Behind a robot vacuum's brush roller, dust escapes through the gap between the roller guard and the floor. Design the strip that closes it.

Datum: the rear edge of the guard's opening, on the guard's underside; y forward, z up. The floor is at z -3.5 mm. Behind the edge is a flat ABS land, at least 6.5 mm deep, to fix the strip to. The opening is 153 mm long, and the roller's core 148 mm.

The roller's axis is at y 15.6, z 15.5, and its bristles sweep a radius of 20 mm; keep clear of them. The guard rises and falls with the roller, and both rest on the floor by their own weight, so the gap stays nearly constant. The robot moves at 0.28 m/s both ways, over grit, tile joints and damp floors. The strip must neither scratch nor hold the robot back. 50,000 a year.

Only something soft can stay on the floor over tile joints without scratching, so the strip is rubber. Its section is the same from end to end, so it is extruded and cut to 148 mm, the length of the roller's core. That needs a die and no mould.

The top is a flat, 3 mm deep and 1.2 mm thick, glued to the land just behind the opening. It gives 3 x 148 = 444 mm² of bond. From its middle an upright blade, 0.6 mm thick, reaches 2.3 mm down to the floor, between y -1.8 and -1.2, and stops the dust there. The drag is friction times the load on the edge, whatever its width, and that load is at most a share of the weight of guard and roller.

The blade is thin and upright so that it bends either way. A wedge that leans forward to a 1 mm edge would lead dust toward the roller, but on forward travel its edge would lead too. About 2 mm thick 1 mm above the floor, it would be over 30 times as stiff there as the blade, too stout to fold back. With no slope to ride up on, it would butt against a tile edge that stands proud, and could hold the robot back.

To pass an edge 1 mm proud, the blade's tip bends aside by 1.9 mm. The rubber is 60 Shore A, about 4 MPa, and the blade's second moment of area is 148 x 0.6³ / 12 = 2.66 mm⁴. Bending it takes some 3 x 4 x 2.66 x 1.9 / 2.3³ = 5 N, even if the edge meets the whole strip at once. That is at most 5 N x 1.9 mm = 0.01 J, and the robot, 3.5 kg at 0.28 m/s, carries 0.14 J. Folded flat, the blade leaves 3.5 - 1.2 - 0.6 = 1.7 mm above the floor. Small radii at its root keep it from tearing there.

The whole section stays about 2 mm or more outside the bristles' sweep, even with the blade folded forward. The closest point is at the guard's own edge.

The part in CadQuery (millimetres):

```python
"""Guard lip. y and z start at the brief's datum; x points to the robot's right, and x = 0 lies 3 to the left of the opening's middle."""

import cadquery as cq

TUBE_FROM = -71
TUBE_TO = 77

LIP_SECTION = ((0, 0), (-3, 0), (-3, -1.2), (-1.8, -1.2), (-1.8, -3.5), (-1.2, -3.5), (-1.2, -1.2), (0, -1.2))  # forward, up; a flat, and a blade that stands on the floor and bends either way
LIP_RADIUS = 0.2  # where the blade meets the flat


def make_guard_lip():
    return (
        cq.Workplane("YZ", origin=(TUBE_FROM, 0, 0))
        .polyline(LIP_SECTION)
        .close()
        .extrude(TUBE_TO - TUBE_FROM)
        .edges(cq.selectors.BoxSelector((TUBE_FROM, -2, -1.3), (TUBE_TO, -1, -1.1)))
        .fillet(LIP_RADIUS)
    )


result = make_guard_lip()
```
